- Guides carriers along the operator's edge of a ball table and keeps them from rolling off.
- Datum: the board's top face and front edge, middle of its length; y toward the back, z up, mm.
- Board: 1830 long, MDF core under laminate, 26.6 thick.
- Carriers: 300 x 400 x 27, underside at z 9.5. They run against a straight face at y 2, which is the datum for the station's other stops.
- A carrier pushed home strikes with 2,500 N along a 300 or 400 edge.
- The first ball units begin at y 29.5. Nothing may stand above z 36.5.
- An M5 earth post meets it from below at x −735, y 17; charge passes from the board through the rail to that post.
- Dry room, wiped with ESD cleaner, 200 a year.

A bare metal angle guides, conducts and needs no coat to rub off, so this is 2 mm 304 sheet, laser-cut, bent once and polished. The upright occupies y 0 to 2, which puts its inner face on the datum. At 25 mm high it guides 15.5 mm of the carrier's side and stays under the limit. The foot ends at y 25, 4.5 mm short of the ball units.

The blow lands at the carrier's lower edge. Over a 300 mm side the bending is 2,500 × 8.5 / (300 × 2² / 6) = 106 MPa, about half of yield; it will be higher near the screws.

Nineteen countersunk holes at 98 mm pitch put at least three screws behind any carrier, so each takes about 830 N of shear. Their threads also cut into the laminate's conductive layer. The holes are drilled after bending, at y 17. A plain 5.5 mm hole midway between two of them takes the earth post's M5 screw.

CAD program (OpenSCAD, mm):

```openscad
// Rail.

$fn = 96;
eps = 0.01;

LENGTH = 1830;
COLUMNS = [-9 : 9];
COLUMN_PITCH = 98;
SHEET = 2;
BEND_R = 2;
SCREW_HEAD = 8;
SCREW_HOLE = 5.5;
RAIL_H = 25;
RAIL_FOOT = 25;
RAIL_R = 2;
RAIL_PITCH = COLUMN_PITCH;
RAIL_HOLE_Y = 17;  // three or more share a carrier's blow; behind the upright
RAIL_SCREWS = [for (i = COLUMNS) [RAIL_PITCH * i, RAIL_HOLE_Y]];
EARTH = [-735, RAIL_HOLE_Y];
EARTH_HOLE = 5.5;

module rounded_square(size, r) {
    offset(r = r) offset(delta = -r) square(size);
}

// Section of folded sheet, upright along y and foot along x.
module folded(height, foot) {
    intersection() {
        square([foot, height]);
        difference() {
            rounded_square([2 * foot, 2 * height], BEND_R + SHEET);
            translate([SHEET, SHEET])
                rounded_square([2 * foot, 2 * height], BEND_R);
        }
    }
}

// Waste outside the rounded top corner at the +x end of the upright.
module corner_cut() {
    translate([LENGTH / 2 - RAIL_R, 0, RAIL_H - RAIL_R])
        rotate([90, 0, 0])
            translate([0, 0, -SHEET - eps])
                linear_extrude(SHEET + 2 * eps)
                    difference() {
                        square(RAIL_R + eps);
                        circle(RAIL_R);
                    }
}

module hole(d) {
    translate([0, 0, -eps]) cylinder(d = d, h = SHEET + 2 * eps);
}

// 90 degree countersink, open at the top of the foot.
module countersunk_hole() {
    sink = (SCREW_HEAD - SCREW_HOLE) / 2;
    hole(SCREW_HOLE);
    translate([0, 0, SHEET - sink])
        cylinder(r1 = SCREW_HOLE / 2, r2 = SCREW_HEAD / 2 + eps, h = sink + eps);
}

module rail() {
    difference() {
        rotate([90, 0, 90])
            linear_extrude(LENGTH, center = true)
                folded(RAIL_H, RAIL_FOOT);
        corner_cut();
        mirror([1, 0, 0]) corner_cut();
        for (p = RAIL_SCREWS) translate(p) countersunk_hole();
        translate(EARTH) hole(EARTH_HOLE);
    }
}

rail();
```
